A heating cable is joined to its supply lead inside a soft sealed sleeve, 100 mm long. Two supports, 65 mm apart, must keep this sleeve off the metal floor and stop it from shifting sideways when the cabinet shakes.

What the support has to suit:
- sleeve section 14 mm wide and 15 mm high, with rounded top and bottom, its centre 13 mm above the floor
- a cover 21.27 mm above the floor, fitted afterwards
- sleeve laid in from above, without tools
- two 3.1 mm holes in the floor for loose 3 mm locating pins, 7 mm either side of the sleeve's centre line and 8 mm along it from the holding plane
- salt air and a warm cable next to it
- 1200 supports a year

The sleeve only needs a cradle, so I use a small angle with one open slot. It is laser-cut from 1.21 mm 316L and folded once, 23 mm long with a 15 mm foot.

The slot is 14.6 mm wide, 0.6 mm more than the sleeve, so the sleeve drops in by hand and can't wander sideways. The round bottom lies 5.5 mm above the floor, which puts the sleeve's centre at the required height. Both arms reach the cover. The sleeve's top is then 0.8 mm below the cover, so it can't climb out and no strap is needed.

The arms are 4.2 mm wide and rounded by 2 mm at their tips. Tumbling takes the sharpness off all edges, since the sleeve is soft and is its own seal. Two 3.1 mm holes in the foot fit the pins, which hold the part square while it is spot-welded.

The model, in build123d:

```python
"""Splice saddle."""

from build123d import *

THIN = 1.21
MEDIUM = 1.52
PANEL_H = 24
TRAY_T, WALL_H = MEDIUM, PANEL_H - THIN
RIVET_HOLE = 3.1
CABLE_Z = 14.5
SPLICE_W = 14
SPLICE_H = 15
COMB_H, COMB_FOOT, COMB_END, SLOT_PLAY, TOOTH_R = WALL_H - TRAY_T, 15, 4.5, 0.6, 2
PILOT_X = 8  # pins through two holes place the support on the floor for spot welding
CHANNEL_W = 25
CUT = Mode.SUBTRACT


def folded(t, *points):
    """Section of a sheet bent along a middle line."""
    with BuildSketch() as section:
        with BuildLine():
            FilletPolyline(*points, radius=1.5 * t)
        trace(line_width=t)
    return section.sketch


def comb_span(slots, width, end=COMB_END):
    return min(slots) - width / 2 - end, max(slots) + width / 2 + end


def pilots(slots, width, x=PILOT_X):
    return [(x, y) for y in comb_span(slots, width, 0)]


def angle_section():
    return folded(THIN, (0, COMB_H), (0, THIN / 2), (COMB_FOOT - THIN / 2, THIN / 2))


def comb_slot(width, height):
    with BuildSketch() as slot, Locations((0, COMB_H - height / 2)):
        SlotOverall(2 * COMB_H, width + SLOT_PLAY, rotation=90)
    return slot.sketch


section = angle_section()
slots = [0]
width = SPLICE_W
height = SPLICE_H
pilot_x = PILOT_X

start, end = comb_span(slots, width)
with BuildPart() as part:
    with BuildSketch(Plane.XZ.offset(-(start + end) / 2)):
        add(section)
    extrude(amount=(end - start) / 2, both=True)
    with BuildSketch(Plane.YZ):
        with Locations([(y, CABLE_Z - TRAY_T) for y in slots]):
            add(comb_slot(width, height))
    extrude(amount=CHANNEL_W, both=True, mode=CUT)
    fillet(part.edges().filter_by(Axis.X).group_by(Axis.Z)[-1], TOOTH_R)
    with Locations(pilots(slots, width, pilot_x)):
        Hole(RIVET_HOLE / 2)

result = part.part
```
